Design the line and neutral pin of a C14 mains plug. Both are the same, so we need 2,000,000 a year. Measure from the floor of the plug's recess, positive toward the tip.

The blade is 4 × 2 mm and ends at +12 mm. It pushes between two spring leaves that stand 1.55 mm apart and press on its wide faces with about 12 N each.

The floor is an insulating plate 2.5 mm thick. It has a 4.05 × 2.05 mm slot down to −1.2 mm, then a round seat of 4.96 mm diameter that is open at the back. The pin goes in from the back and must stay put under 17 N either way. Soft plastic is later moulded around its rear.

An 18 AWG stranded conductor (0.82 mm², bundle 1.2 mm) joins it; the insulation starts at −6.5 mm. It carries 10 A at up to 70 °C, in dry air.

Two million a year and a solid 4 × 2 mm blade point to cold heading from brass wire, with nickel plating for a clean contact surface. At 10 A the blade carries only 1.25 A/mm².

The seat sets the collar: 5 mm across for a 0.04 mm press fit and 1.3 mm thick to fill its depth. Its front edge is bevelled by 0.15 mm so that it starts straight. When the plug is pulled out, the collar bears on the plate; when it is pushed in, the press fit and the plastic behind hold it.

The tip thins to 1 mm over 1.5 mm of length, so it is between the leaves before it starts to spread them. Its sides narrow too.

The conductor goes into a closed barrel, 2.3 mm outside and 1.3 mm inside. The bore is 3.2 mm deep, or 2.5 diameters, short enough for a heading punch. Crimped to a hexagon 2 mm across flats, it squeezes the copper's area by 17%.

The model, in CadQuery:

```python
"""Power pin, drawn crimped. y = 0 is the plug's face and +y runs toward the cord: the recess floor is at y = 17, the tip at y = 5."""

import math
import cadquery as cq

PIN_T, PIN_W, PIN_PITCH, EARTH_OFFSET = 2, 4, 14, 4
POWER_PIN_L = 12
RECESS_L = 17
BARREL_L = 3.2
TIP_L, TIP_SIDE, TIP_FACE, PIN_CORNER = 1.5, 0.6, 0.5, 0.2
COLLAR_D = 5
COLLAR_T = 1.3
EDGE = 0.3
BARREL_D, BELL = 2.3, 0.15  # a closed barrel for the 1.2 bundle of strands
CRIMP_FLATS, CRIMP_BORE = 2, 0.93  # its hexagon crimp squeezes the copper by 17%
CARRIER_T = 2.5
CARRIER_END = RECESS_L + CARRIER_T
COLLAR_Y, PIN_BARREL_Y = CARRIER_END - COLLAR_T, CARRIER_END + EDGE


def across(y):
    """The plane across the pin at y; its normal points toward the tip."""
    return cq.Workplane("XZ", origin=(0, y, 0))


def pin_profile(length):
    """Radius and y of a pin up to its barrel: point, the blade's round before it gets its flats, and collar."""
    tip, blade, collar, barrel = RECESS_L - length, PIN_W / 2 + PIN_CORNER, COLLAR_D / 2, BARREL_D / 2
    return [(0, tip), (PIN_W / 2 - TIP_SIDE, tip), (blade, tip + TIP_L), (blade, COLLAR_Y), (collar - BELL, COLLAR_Y),
            (collar, COLLAR_Y + BELL), (collar, CARRIER_END), (barrel + EDGE, CARRIER_END), (barrel, PIN_BARREL_Y)]


def make_pin(length):
    """IEC 60320 C14 pin, 4 x 2, with a collar and a closed crimp barrel."""
    tip = RECESS_L - length
    pin = (
        cq.Workplane("XY")
        .polyline(pin_profile(length) + [(0, PIN_BARREL_Y)])
        .close()
        .revolve(360, (0, 0, 0), (0, 1, 0))
    )

    # flats
    blade = across(COLLAR_Y).rect(PIN_T, PIN_W).extrude(COLLAR_Y - tip).edges("|Y").fillet(PIN_CORNER)
    flats = across(COLLAR_Y).circle(COLLAR_D).extrude(COLLAR_Y - tip).cut(blade)

    # lead-in
    lead_in = (
        cq.Workplane("XY")
        .polyline([(PIN_T / 2 - TIP_FACE, tip), (PIN_T / 2, tip), (PIN_T / 2, tip + TIP_L)])
        .close()
        .extrude(PIN_W, both=True)
    )

    barrel = (
        across(PIN_BARREL_Y)
        .polygon(6, CRIMP_FLATS / math.cos(math.pi / 6))
        .circle(CRIMP_BORE / 2)
        .extrude(-BARREL_L)
    )
    return pin.cut(flats).cut(lead_in).cut(lead_in.mirror("YZ")).union(barrel)


line_pin = make_pin(POWER_PIN_L).translate((-PIN_PITCH / 2, 0, -EARTH_OFFSET / 2))

result = line_pin
```
